- Houses a sprung tape reel on a robot and holds two sensors that read the tape.
- Datum: reel axis and tape's middle plane; "inward" is toward the mast.
- Reel: 49 diameter, 19 wide. Its fixed arbor has an M3 thread and a keyed end, 6 x 8 x 1.4; spring torque 0.05 N m.
- Tape, 16 wide and cupped 2.5 upward, leaves under a 44 mm coil, 44° down and inward. The coil's radius shrinks by 1.5.
- Rail: top 34 below the axis, side face 10 behind the middle plane; M5 at 34 and 12 outward, 44 below. Its inner end lies 5.3 mm below the tape.
- Deck 54 below the axis.
- Sensors: 4 mm barrels, square to the tape, 5.5 above it; 37 and 45 along from the coil, 3 either side of its middle.
- The reel goes in from the front; a lid follows.
- 30 a year.

One piece has to hold reel, tape path and sensors in line, including a closed tunnel at 44°. Powder printing in PA12 makes that without a tool or supports.

The reel's room is 51 mm across, 1 mm clear all round, and open at the front. Its 4 mm floor has a pocket of 6.2 × 8.4 mm for the arbor's key, which takes the spring's torque, and a hole for the arbor's screw.

A snout follows the tape for 50 mm and ends just above the deck. Its tunnel is 18 mm wide and 5.4 mm high, for the cup and the coil's shrinking. Below the tape the snout is only 4 mm deep, so it clears the rail's end. Two 4.2 mm bores keep the sensors square to the blade. The 4 mm barrels slide in them, so each is set 5.5 mm above the tape and glued there.

A flat foot stands on the rail, and a 4 mm back plate runs down its side to the two M5 screws.

The part in build123d (millimetres):

```python
"""Reel case. Drawn about the reel's axis; it stands on the rail, with a back plate down the rail's far side."""

from math import asin, atan2, degrees, hypot
from build123d import *

M3_CLEAR = 3.4
M5_CLEAR = 5.5
BOTTOM_Z = 87
PROFILE = 20
RAIL_Z = BOTTOM_Z + PROFILE / 2
TAPE_W = 16
TAPE_T = 0.12
FEED_R = 20
FEED_Z = 46
NIP = 0.25
FEED_Y = -FEED_R - TAPE_T / 2 + NIP
REEL_Y, REEL_Z, CASE_R, CASE_X, CASE_ROOM_R, CASE_BACK = -116, 141, 34, (-14, 11), 25.5, 47
INSIDE = PROFILE / 2
CASE_SCREW_Y = (-150, -128)
COIL_R = 22
ARBOR_D = 8
ARBOR_KEY = 6
TAPE_SLOPE = degrees(atan2(REEL_Z - FEED_Z, FEED_Y - REEL_Y) - asin((COIL_R + FEED_Y) / hypot(REEL_Z - FEED_Z, FEED_Y - REEL_Y)))  # under the coil and under the roller: it is bent one way only
SNOUT_L, SNOUT_Y, TUNNEL_Y = 50, (-4, 13), (-0.4, 5)  # the tunnel takes the blade's cup and the coil's shrinking by 1.5
SENSOR_AT = ((37, -3), (45, 3))
SENSOR_D = 4
SENSOR_GAP = 5.5
UP = (Align.CENTER, Align.CENTER, Align.MIN)
DOWN = (Align.CENTER, Align.CENTER, Align.MAX)
SNOUT = Rot(0, 0, -TAPE_SLOPE) * Pos(0, -COIL_R)  # on the reel: X runs along the tape where it leaves the coil, and Y toward its hollow side
SENSOR_PLACES = [SNOUT * Pos(along, SENSOR_GAP, across) * Rot(-90, 0, 0) for along, across in SENSOR_AT]
CASE_SCREWS = [(y - REEL_Y, RAIL_Z - REEL_Z) for y in CASE_SCREW_Y]

near, far = CASE_X
with BuildPart() as case:
    with BuildSketch(Plane.XY.offset(near)):
        Circle(CASE_R)
        with Locations((0, -CASE_R)):
            Rectangle(CASE_R * 0.75, CASE_R / 2, align=(Align.MAX, Align.MIN))
        with Locations(SNOUT * Pos(0, SNOUT_Y[0])):
            Rectangle(SNOUT_L, SNOUT_Y[1] - SNOUT_Y[0], align=Align.MIN)
    extrude(amount=far - near)
    chamfer(case.faces().sort_by(Axis.Z)[-1].edges(), 1.5)
    with BuildSketch(Plane.XY.offset(near)), Locations((-CASE_BACK, 2 - CASE_R - PROFILE)):
        RectangleRounded(CASE_BACK + CASE_R - 8, 2 * CASE_R, 3, align=Align.MIN)
    extrude(amount=-INSIDE - near)
    with Locations((0, 0, -INSIDE)):
        Cylinder(CASE_ROOM_R, far + INSIDE, align=UP, mode=Mode.SUBTRACT)
        Box(ARBOR_KEY + 0.2, ARBOR_D + 0.4, 1.5, align=DOWN, mode=Mode.SUBTRACT)
    with Locations(SNOUT * Pos(0, TUNNEL_Y[0])):
        Box(SNOUT_L + 1, TUNNEL_Y[1] - TUNNEL_Y[0], TAPE_W + 2, align=(Align.MIN, Align.MIN, Align.CENTER), mode=Mode.SUBTRACT)
    with Locations(*[place * Pos(0, 0, -SENSOR_GAP) for place in SENSOR_PLACES]):
        Cylinder(SENSOR_D / 2 + 0.1, SNOUT_Y[1] + 2, align=UP, mode=Mode.SUBTRACT)
    Hole(M3_CLEAR / 2)
    with Locations(*CASE_SCREWS):
        Hole(M5_CLEAR / 2)

result = case.part
```
